Current enters a vacuum heater through two of these pins. Each also anchors its end of the heater wire, so that a tug on the supply lead can't reach it.

Along the pin, from the rear face of a 12 mm base plate, forward positive:
- supply lead joined at -9 mm
- insulating bushes through the plate, 2.2 mm bore, with 1.5 mm rims on both faces
- the pin is held on both rims, with 1.6 mm of its length free in front of the front rim
- insulating sleeve, 2.2 mm bore, from 15 to 73 mm
- heater wire, 0.7 mm tantalum, alongside the pin from 74.4 mm onward; it needs 6 mm of overlap

The current is 6.1 A, and the pin must run cooler than the wire. The heater end sees over 1,000 °C at 1e-10 mbar. Supply 120 a year.

Tantalum suits the heat, and it spot welds to the tantalum heater wire without a second metal in the joint. The pin is straight 2 mm wire, cut to 89.4 mm. It runs from the supply lead at -9 mm to the end of the 6 mm overlap.

Its section is 3.14 mm² against 0.385 mm² for the heater wire. The same current therefore makes about one eighth of the heat per millimetre, or about a fifth where an M2 thread leaves a core of 1.5 mm, and the pin stays cooler.

The rear 26 mm is threaded M2, to 17 mm in front of the datum. That passes the front nut, which ends at 15.1 mm. Two nuts can then clamp the pin on its bushes, and a pull on the lead goes into the base plate. The rest stays plain and slides through the sleeve.

The model, in FreeCAD:

```python
"""Lead pin. Its rear end is at z = 0, 9 mm behind the base plate's rear face, and z points forward."""

import FreeCAD as App
import Part
from FreeCAD import Vector

JACKET_AT = 114
RIM, SPIGOT, LINER_SPIGOT = 2.5, 2.5, 2  # steps of the ring behind the base plate
COLLAR = 2  # one more step of that ring
REAR_T = RIM + SPIGOT + COLLAR + LINER_SPIGOT
FOIL = 0.125
STEP_TOPS = (2, 8, 10, 12)
BASE_AT, BASE_T = JACKET_AT + REAR_T, STEP_TOPS[-1]
STACK_AT = BASE_AT + BASE_T
TAIL = 10
RINGS = 7
DISCS = 3
PBN = 0.8
SPACER_L = 18
LAYERS = [FOIL] * DISCS + [PBN] * RINGS
LAYERS_AT = [STACK_AT + SPACER_L * (i + 1) + sum(LAYERS[:i]) for i in range(len(LAYERS))]
HEATER_AT = LAYERS_AT[DISCS]
LEAD_D = 2
LEAD_LAP = 6
LEAD_L = HEATER_AT - TAIL + LEAD_LAP - JACKET_AT
d = LEAD_D
length = LEAD_L

tube = Part.makeCylinder(d / 2, length)

result = tube
Part.show(result)
```
